- Couples a potentiometer to a servo's output gear above it, so that the controller reads the gear's angle. Lost motion here becomes position error.
- Datum: the lower end of the flat on the potentiometer's shaft.
- Shaft: 2.0 across, reaching 3.0 up, with a flat 0.5 from its axis.
- Gear: a slot 1.8 wide and 4.4 long in its underside, open at 4.6 and closed at 6.6. At mid-travel it runs parallel to the shaft's flat.
- Between them the key turns in a fixed bore, 4.04 across at its narrowest.
- The two axes may be slightly out of line.
- Torque is only the potentiometer's friction; travel is ±90 degrees.
- The gear is lowered onto it by hand. 20,000 a year.

The load is next to nothing, so what matters is play. A plain tongue 1.7 wide in the 1.8 slot could turn by 3 degrees each way. I add four small crush ribs, which stand 0.045 past the slot's walls and take that up. PA6 is soft enough to give there and tough enough not to crack, and moulding makes the ribs for nothing.

The tongue is 3.6 long in a slot of 4.4, so it can slide along it if the axes don't quite meet. Across the slot it can't: as the gear turns, the ribs must give there, and what doesn't spring back becomes play. Past 0.05 the tongue itself touches the wall. Its end is chamfered by 0.3, and the ribs stop 0.6 short of it, so the gear finds it easily.

The socket is 2.06 across with a flat. Two crush ribs opposite push the shaft's flat against the key's. The body is 3.8 across and tapers slightly. One side has a flat for the gate, so that its stub stays clear of the fixed bore.

The part in FreeCAD (millimetres):

```python
"""Sensor key. Couples the potentiometer's flatted shaft to the slot in the output gear. Crush ribs take up the play at both ends.."""

import math
import FreeCAD as App
import Part
from FreeCAD import Vector

DRAFT = 0.5
SLOT_W = 1.8
POT_SHAFT_D, POT_FLAT, POT_SHAFT_TOP = 2.0, 0.5, 29.4
KEY_D, KEY_Z, KEY_SHOULDER, KEY_TOP, KEY_FLAT = 3.8, 26.4, 30.8, 32.7, 1.4
TONGUE_PLAY, CRUSH_R, CRUSH_GRIP, CRUSH_PITCH, SOCKET_PLAY = 0.1, 0.3, 0.045, 1.6, 0.06
UP = Vector(0, 0, 1)


def polar(radius, angle):
    return radius * math.cos(angle), radius * math.sin(angle)


shoulder = KEY_SHOULDER - KEY_Z
top = KEY_TOP - KEY_Z

# The seam is turned to +y, where the flat removes it
key = Part.makeCone(KEY_D / 2, KEY_D / 2 - 0.05, shoulder)
key.rotate(Vector(0, 0, 0), UP, 90)
# A flat keeps the gate's stub clear of the fixed bore
flat = Part.makeBox(2 * KEY_D, KEY_D, 4 * KEY_D, Vector(-KEY_D, KEY_FLAT, -KEY_D))
flat.rotate(Vector(0, KEY_FLAT, 0), Vector(1, 0, 0), DRAFT)
key = key.cut(flat)

r = (SLOT_W - TONGUE_PLAY) / 2
end = (KEY_D - 0.2) / 2
x = end - r
profile = Part.Wire([
    Part.LineSegment(Vector(-x, -r, shoulder), Vector(x, -r, shoulder)).toShape(),
    Part.Arc(Vector(x, -r, shoulder), Vector(end, 0, shoulder), Vector(x, r, shoulder)).toShape(),
    Part.LineSegment(Vector(x, r, shoulder), Vector(-x, r, shoulder)).toShape(),
    Part.Arc(Vector(-x, r, shoulder), Vector(-end, 0, shoulder), Vector(-x, -r, shoulder)).toShape(),
])
tongue = Part.Face(profile).extrude(Vector(0, 0, KEY_TOP - KEY_SHOULDER))
tongue = tongue.makeChamfer(0.3, [e for e in tongue.Edges if e.BoundBox.ZMin > top - 0.01])

rib_y = SLOT_W / 2 + CRUSH_GRIP - CRUSH_R
ribs = [
    Part.makeCylinder(CRUSH_R, KEY_TOP - KEY_SHOULDER - 0.6, Vector(sx * CRUSH_PITCH / 2, sy * rib_y, shoulder))
    for sx in (-1, 1)
    for sy in (-1, 1)
]
key = key.multiFuse([tongue] + ribs).removeSplitter()

depth = POT_SHAFT_TOP - KEY_Z
socket = Part.makeCylinder((POT_SHAFT_D + SOCKET_PLAY) / 2, depth)
socket.rotate(Vector(0, 0, 0), UP, 90)
socket = socket.cut(Part.makeBox(4 * POT_SHAFT_D, 2, depth + 2, Vector(-2 * POT_SHAFT_D, POT_FLAT, -1)))
for angle in (-135, -45):
    px, py = polar(POT_SHAFT_D / 2 - CRUSH_GRIP + CRUSH_R, math.radians(angle))
    socket = socket.cut(Part.makeCylinder(CRUSH_R, depth + 2, Vector(px, py, -1)))
key = key.cut(socket)

result = key
Part.show(result)
```
